We need a body to hold the drive bearings on top of a vacuum capacitor. Its foot is the datum, and heights run upward.

- Stem guide: Ø22.5 flange under the foot, to be clamped; Ø18.97 pilot up to 4 mm.
- Copper end plate: M24 × 1 internal thread up to 6.5 mm, then a Ø27 recess up to 9 mm.
- Customer's bus plate: starts at 9 mm, with a Ø26 hole to pass.
- Nut: Ø18.5, sweeps 10 to 29.75 mm.
- Flanged bush: Ø10, 5.5 mm long overall; its Ø15 × 1 flange faces down, lower side at 31.5 mm.
- Thrust bearing: Ø19 × 7, lower face at 37.5 mm.

The bearing presses down with 157 N. A hand forcing the end stop pushes the bush flange up with 2.5 kN, and a knock on the shaft puts up to 300 N sideways on the bush at 34 mm. Each stroke moves 20 cm³ of air, which must escape. Expect 125 °C. Make 3,000 a year.

Bush, bearing and guide must share one axis, so the housing is a turned tube with a deck across it. Aluminium 6061-T6 cuts quickly and is strong enough here.

It is Ø24 outside, 1 mm a side inside the bus plate's hole. The Ø19 bore slips over the guide's pilot, which centres the housing, and clears the nut by 0.25 mm a side. The 5 mm deck holds the bush with its end 0.5 mm below the bearing seat, so the bearing rests on the deck alone. The seat is Ø19.2 and 7 mm deep, which leaves the bearing flush with the top.

The thread ends in a Ø22.6 relief, the weakest section. There 2.5 kN gives 2,500 / 118 mm² = 21 MPa, and the knock 300 × 29 / 567 mm³ = 15 MPa.

A Ø1.5 vent is drilled through that relief, 6.5 mm up, where it opens into the end plate's recess. The outside is painted red, with thread and bearing seat masked to keep their fits.

CAD program (CadQuery, mm):

```python
"""Housing."""

import cadquery as cq

BREAK = 0.3  # broken edge
PILOT_D = 19
VENT_D = 1.5
HOUSING_D, HOUSING_L, HOUSING_R, HOUSING_MOUTH = 24, 44.5, 0.8, 19.2
HOUSING_PITCH = 1
HOUSING_THREAD_L = 5.5
HOUSING_DECK = 5
BUSH_D = 10
BUSH_WALL = 1
BEARING_H = 7
HOUSING_VENT = HOUSING_THREAD_L + HOUSING_PITCH


def rod(d, z0, z1):
    """A cylinder on the axis of the piece."""
    return cq.Workplane("XY", origin=(0, 0, z0)).circle(d / 2).extrude(z1 - z0)


def relief(d, pitch):
    """Diameter and width of the groove in which an outside thread ends."""
    return d - 1.4 * pitch, 2 * pitch


def lead_in(pitch):
    """The chamfer with which an outside thread starts."""
    return 0.7 * pitch


neck_d, neck_w = relief(HOUSING_D, HOUSING_PITCH)
seat = HOUSING_L - BEARING_H
deck = seat - HOUSING_DECK
inner_rim = cq.selectors.RadiusNthSelector(0)

# the lower rim of the bush's bore
reach = BUSH_D / 2 + BUSH_WALL
bush_rim = cq.selectors.BoxSelector(
    (-reach, -reach, deck - BUSH_WALL), (reach, reach, deck + BUSH_WALL), boundingbox=True
)

housing = (
    rod(HOUSING_D, 0, HOUSING_THREAD_L)
    .union(rod(neck_d, HOUSING_THREAD_L, HOUSING_THREAD_L + neck_w))
    .union(rod(HOUSING_D, HOUSING_THREAD_L + neck_w, HOUSING_L))
    .faces(">Z").edges().fillet(HOUSING_R)
    .faces("<Z").edges().chamfer(lead_in(HOUSING_PITCH))
    .cut(rod(PILOT_D, 0, deck))
    .cut(rod(BUSH_D, 0, seat))
    .cut(rod(HOUSING_MOUTH, seat, HOUSING_L))
)
housing = housing.edges(bush_rim).chamfer(BUSH_WALL)
housing = housing.faces("<Z").edges(inner_rim).chamfer(BREAK)
housing = housing.faces(">Z").edges(inner_rim).chamfer(BREAK)

# vent, from the axis out through the thread relief
vent = cq.Workplane("YZ", origin=(0, 0, HOUSING_VENT)).circle(VENT_D / 2).extrude(HOUSING_D / 2)

result = housing.cut(vent)
```
